Hold a depth camera behind the viewing slot in a warehouse robot's end cover. The camera measures 90 x 25 x 25 mm, weighs 75 g and has in its back a socket 9 mm wide, 38 mm to one side of the middle, and two M3 threads, 45 mm apart on its centre line. It hangs below an aluminium top plate whose underside is 40 mm above that line, with two M4 threads 12 mm ahead of the camera's back and 22 mm either side of its middle. A removable cover lies 14 mm below the line, and through that opening a fitter changes the camera with the top left on. Front and rear each have one, so 400 a year.

With 75 g to carry, the shape follows from the two screw patterns and the fitter's hand. An L of 2 mm 5052 does it: the upright leg stands behind the camera, and the upper leg turns forward over it to the top plate's threads.

The upright ends 10 mm below the camera's centre line, so it stays 4 mm above the removable cover. Its two 3.4 mm holes face backward, where a short key can reach the M3 screws from below. The camera comes off while the bracket and its aim stay put.

The upper leg is 21 mm deep and has two 4.5 mm holes. At 64 mm wide, the bracket is narrower than the camera and leaves the socket near its end free. One laser-cut blank, one bend, then tumbling.

The model, in CadQuery:

```python
"""Depth camera bracket. Drawn on the camera's back: y up, z outward."""

import cadquery as cq

COVER_T = 3
UPPER_TOP = 344
TOP_T = 8
TOP_Z = UPPER_TOP - COVER_T - TOP_T
DEPTH_CAMERA_Z = 293
BRACKET_T = 2
DEPTH_CAMERA_X = 444
DEPTH_PITCH = 45
DEPTH_BRACKET_SCREWS = [(DEPTH_CAMERA_X + 12, y) for y in (-22, 22)]
CLEAR = {3: 3.4, 4: 4.5, 5: 5.5, 6: 6.6, 8: 9, 10: 11}
BOTH = (1, -1)

top = TOP_Z - DEPTH_CAMERA_Z
bracket = (
    cq.Workplane("YZ")
    .polyline([
        (-10, -BRACKET_T),
        (top, -BRACKET_T),
        (top, 19),
        (top - BRACKET_T, 19),
        (top - BRACKET_T, 0),
        (-10, 0),
    ])
    .close()
    .extrude(32, both=True)
    .edges(cq.selectors.NearestToPointSelector((0, top, -BRACKET_T)))
    .fillet(2 * BRACKET_T)
    .edges(cq.selectors.NearestToPointSelector((0, top - BRACKET_T, 0)))
    .fillet(BRACKET_T)
)
bracket = (
    bracket.copyWorkplane(cq.Workplane("XY"))
    .pushPoints([(s * DEPTH_PITCH / 2, 0) for s in BOTH])
    .hole(CLEAR[3], BRACKET_T)
)
bracket = (
    bracket.copyWorkplane(cq.Workplane("ZX", origin=(0, top, -DEPTH_CAMERA_X)))
    .pushPoints(DEPTH_BRACKET_SCREWS)
    .hole(CLEAR[4], BRACKET_T)
)

result = bracket
```
